A tool battery of 0.45 kg slides onto a robot's deck upside down and must stay on when the robot rolls over; this part receives it.

The pack's sliding face starts 24 mm above the deck and rises 9° rearward, and the pack leaves that way. From its nose, a rail block hangs below that face from 22 to 84 mm: 11 mm high, neck 38 mm, lips 48 mm wide and 5 mm thick. A sprung hook, 18 mm wide, drops 2.7 mm further at 70 to 77 mm. From 84 mm rearward the pack's head hangs 20 mm below the face. Two contact blades, 25 mm apart, sit ahead of the block and reach 14 mm into it, each with an M3 screw and a wire.

Below are a sleeved fuse of 5.5 × 22 mm and a deck grommet, 21 mm across, 34 mm behind the nose. The deck takes M3 screws from beneath; rails leave 78 mm of width. Muddy hands fit the pack. 200 a year.

Undercut grooves on a slope, a latch window and room for wiring below would need a complex mould. At 200 a year I print it in PA12 powder.

The grooves hold the lips with 0.3 mm on each side and 0.8 mm in height, so a gritty pack still slides. Toward the rear they widen by about 2.5 mm and their floor falls away, so the pack finds its way in when offered slightly off. The hook drops through a window in the floor and bears on its edge.

Ahead of the grooves is a well for the contacts. A wall with two 1.4 mm slots separates it from the pack and stops the block. The well is the low end of the slope, and the blades' feet cover the wire holes: without a drain, and with the pack off, water could stand over 10 mm deep round both contacts before it reached the latch window. So a drain, 4 mm square, leads out through the front wall, level with the well's floor and clear of both blades.

The underside is hollow, with 2.5 mm walls and a 4 mm floor, which gives room for grommet and leads. A printed clip with a fork at each end holds the fuse there. Two pegs locate the dock on the deck, and four heat-set M3 inserts hold it.

CAD program (FreeCAD, mm):

```python
"""Dock. Sloping socket for the pack's rails; it stands on z = 0, at its place along the deck: x runs rearward from the robot's middle, and the pack's nose is at x = 22."""

import FreeCAD as App
import Part
from FreeCAD import Vector

LEFT, RIGHT = -1, 1
SIDES = (LEFT, RIGHT)
PRINT_PLAY, SLIDE_PLAY = 0.3, 0.5  # round what a printed piece holds, and where something slides in it
HULL_H = 51
GROUND_CLEARANCE = 31
HULL_TOP = GROUND_CLEARANCE + HULL_H
NUT_HEAD_T = 1
DECK_T = 2
DECK_Z = HULL_TOP + NUT_HEAD_T + DECK_T
PEG_D, PEG_H, PEG_LEAD = 3, 1.8, 0.4  # locating pegs of the printed pieces
INSERT_D = 4
INSERT_HOLE_L = 5.5
PACK_X, PACK_Z, PACK_SLOPE = 22, 109, 9
PACK_L = 112
PACK_H = 24
TOWER_FROM, TOWER_TO, TOWER_H, TOWER_NECK, TOWER_LIPS, TOWER_LIP_T = 22, 84, 11, 38, 48, 5
PACK_HEAD_H = 20
HOOK_FROM = 70
HOOK_TO = 77
HOOK_W = 18
DOCK_FRONT, DOCK_REAR, DOCK_W, DOCK_WALL, DOCK_FLOOR, DOCK_R = 17, 104.5, 66, 2.5, 4, 4
DOCK_BOSS, DOCK_POCKET, BLADE_SLOT, WIRE_HOLE = 11, (14, 64), 1.4, 5
DOCK_MOUTH, DOCK_FLARE, DOCK_RAMP = 14, 3, (4.5, 1.5)  # the grooves open sideways and upward toward the mouth, and their floor falls away
DRAIN_W, DRAIN_Y = 4, 5.5  # square, and between the contact blades, whose feet both point to +y
DOCK_SCREWS = [(x, side * 26) for x in (30, 96) for side in SIDES]
DOCK_PEGS = [(DOCK_FRONT + 3, 0), (DOCK_REAR - 3, 0)]
BLADE_Y = 12.5
BLADE_FROM = 2
BLADE_FOOT_TO = 17
BLADE_SCREW = (12, 6.4)
BLADE_WIRE = (5.2, 6.4)
SLOT_FLOOR = -TOWER_H - PRINT_PLAY
FUSE_AT = (61, -16, 5)
FUSE_D = 5.5
FUSE_L = 22
CLIP_W, CLIP_T, CLIP_BARB, CLIP_NOSE, FORK_SLOT = 8, 1.6, 0.4, 1.5, 2.2  # the fuse's clip, and a fork at each end of it
PACK = App.Placement(Vector(PACK_X, 0, PACK_Z), App.Rotation(Vector(0, 1, 0), -PACK_SLOPE))


def block(x, y, z, on=App.Placement()):
    """A box between the limits x, y and z."""
    x, y, z = sorted(x), sorted(y), sorted(z)
    box = Part.makeBox(x[1] - x[0], y[1] - y[0], z[1] - z[0], Vector(x[0], y[0], z[0]))
    return box.transformed(on.toMatrix())


def rounded_block(x, y, z, radius):
    """A box between the limits x, y and z, with rounded upright edges."""
    box = block(x, y, z)
    return box.makeFillet(radius, [e for e in box.Edges if e.BoundBox.ZLength > 1])


def clip(at, diameter, length):
    """Two springy arms that hang from above and hold a round body along x, between two forks that pass its leads."""
    x, y, z = at
    mouth, tip = diameter / 2 - CLIP_BARB, z - diameter / 2 - CLIP_NOSE
    start, width = x - CLIP_W / 2, (x - CLIP_W / 2, x + CLIP_W / 2)
    arms = block(width, (y - diameter / 2 - CLIP_T, y + diameter / 2 + CLIP_T), (tip, tip + PACK_H))
    arms = arms.cut(block(width, (y - mouth, y + mouth), (tip, tip + PACK_H)))
    lead_in = Part.makePolygon([
        Vector(start, y - diameter / 2, tip),
        Vector(start, y + diameter / 2, tip),
        Vector(start, y + mouth, tip + CLIP_NOSE),
        Vector(start, y - mouth, tip + CLIP_NOSE),
        Vector(start, y - diameter / 2, tip),
    ])
    arms = arms.cut(Part.Face(lead_in).extrude(Vector(CLIP_W, 0, 0)))
    arms = arms.cut(Part.makeCylinder(diameter / 2, CLIP_W, Vector(start, y, z), Vector(1, 0, 0)))
    for way in (-1, 1):
        fork = [x + way * (length / 2 + PRINT_PLAY + t) for t in (0, CLIP_T)]
        prongs = block(fork, (y - FORK_SLOT / 2 - CLIP_T, y + FORK_SLOT / 2 + CLIP_T), (z - diameter / 2, PACK_H))
        prongs = prongs.cut(block(fork, (y - FORK_SLOT / 2, y + FORK_SLOT / 2), (tip, z + FORK_SLOT / 2)))
        arms = arms.fuse(prongs)
    return arms.removeSplitter()


pack = App.Placement(PACK.Base - Vector(0, 0, DECK_Z), PACK.Rotation)
far, lips, neck = 2 * PACK_L, TOWER_LIPS / 2 + PRINT_PLAY, TOWER_NECK / 2 + PRINT_PLAY
stop, roof = TOWER_FROM - PRINT_PLAY, TOWER_LIP_T - TOWER_H + SLIDE_PLAY
height = PACK_H + PACK_HEAD_H

hollow = rounded_block((DOCK_FRONT + DOCK_WALL, DOCK_REAR - DOCK_WALL),
                       (-DOCK_W / 2 + DOCK_WALL, DOCK_W / 2 - DOCK_WALL), (0, height), DOCK_R / 2)
for x, y in DOCK_SCREWS:
    hollow = hollow.cut(block((x - DOCK_BOSS / 2, x + DOCK_BOSS / 2), (y - DOCK_BOSS / 2, y + DOCK_BOSS / 2), (0, height)))
for x, y in DOCK_PEGS:
    hollow = hollow.cut(Part.makeCylinder(PEG_D, height, Vector(x, y, 0)))
hollow = hollow.cut(block((-far, far), (-far, far), (SLOT_FLOOR - DOCK_FLOOR, far), pack))
for side in SIDES:  # the shoulders beside the grooves are hollow too
    hollow = hollow.fuse(block(DOCK_POCKET, (side * (lips + DOCK_WALL), side * (DOCK_W / 2 - DOCK_WALL)),
                               (SLOT_FLOOR - DOCK_FLOOR - 1, -DOCK_WALL), pack)).removeSplitter()
hollow = hollow.cut(clip(FUSE_AT, FUSE_D, FUSE_L)).removeSplitter()

dock = rounded_block((DOCK_FRONT, DOCK_REAR), (-DOCK_W / 2, DOCK_W / 2), (0, height), DOCK_R)
cuts = [
    block((-far, far), (-far, far), (0, far), pack),
    hollow,
    block((stop, far), (-neck, neck), (SLOT_FLOOR, 1), pack),
    block((stop, far), (-lips, lips), (SLOT_FLOOR, roof), pack),
]
for half, top in ((neck, 1), (lips, roof)):  # lead-in for the pack's neck, and for its rails
    sections = []
    for x, flare in ((TOWER_TO - DOCK_MOUTH, 0), (TOWER_TO, DOCK_FLARE)):
        sections.append(Part.makePolygon([
            Vector(x, -half - flare, SLOT_FLOOR),
            Vector(x, half + flare, SLOT_FLOOR),
            Vector(x, half + flare, top + flare),
            Vector(x, -half - flare, top + flare),
            Vector(x, -half - flare, SLOT_FLOOR),
        ]))
    cuts.append(Part.makeLoft(sections, True, True).transformed(pack.toMatrix()))
ramp_y = -lips - DOCK_FLARE
ramp = Part.makePolygon([  # ramp of the floor
    Vector(TOWER_TO - 1 - DOCK_RAMP[0], ramp_y, SLOT_FLOOR),
    Vector(TOWER_TO - 1, ramp_y, SLOT_FLOOR - DOCK_RAMP[1]),
    Vector(TOWER_TO - 1, ramp_y, SLOT_FLOOR),
    Vector(TOWER_TO - 1 - DOCK_RAMP[0], ramp_y, SLOT_FLOOR),
])
cuts.append(Part.Face(ramp).extrude(Vector(0, 2 * (lips + DOCK_FLARE), 0)).transformed(pack.toMatrix()))
cuts.append(block((BLADE_FROM - 1, BLADE_FOOT_TO + 1.5), (-lips, lips), (SLOT_FLOOR, 1), pack))  # contact well
cuts.append(block((-far, BLADE_FROM), (DRAIN_Y - DRAIN_W / 2, DRAIN_Y + DRAIN_W / 2), (SLOT_FLOOR, SLOT_FLOOR + DRAIN_W), pack))  # its drain, through the front wall
cuts.append(block((HOOK_FROM - PRINT_PLAY, HOOK_TO + PRINT_PLAY), (-HOOK_W / 2 - 1, HOOK_W / 2 + 1), (SLOT_FLOOR - DOCK_FLOOR - 1, 0), pack))  # latch window
for side in SIDES:
    y = side * BLADE_Y
    cuts.append(block((BLADE_FROM, stop + 1), (y - BLADE_SLOT / 2, y + BLADE_SLOT / 2), (SLOT_FLOOR, 1), pack))
    for (hole_x, hole_y), diameter in ((BLADE_SCREW, INSERT_D), (BLADE_WIRE, WIRE_HOLE)):
        hole = Part.makeCylinder(diameter / 2, INSERT_HOLE_L, Vector(hole_x, y + hole_y, SLOT_FLOOR - INSERT_HOLE_L))
        cuts.append(hole.transformed(pack.toMatrix()))
for x, y in DOCK_SCREWS:
    cuts.append(Part.makeCylinder(INSERT_D / 2, INSERT_HOLE_L, Vector(x, y, 0)))
for tool in cuts:
    dock = dock.cut(tool).removeSplitter()
for x, y in DOCK_PEGS:
    dock = dock.fuse(Part.makeCylinder(PEG_D / 2, PEG_H, Vector(x, y, -PEG_H))).removeSplitter()
dock = dock.makeChamfer(PEG_LEAD, [e for e in dock.Edges if e.CenterOfMass.z < -PEG_H + 0.01])

result = dock
Part.show(result)
```
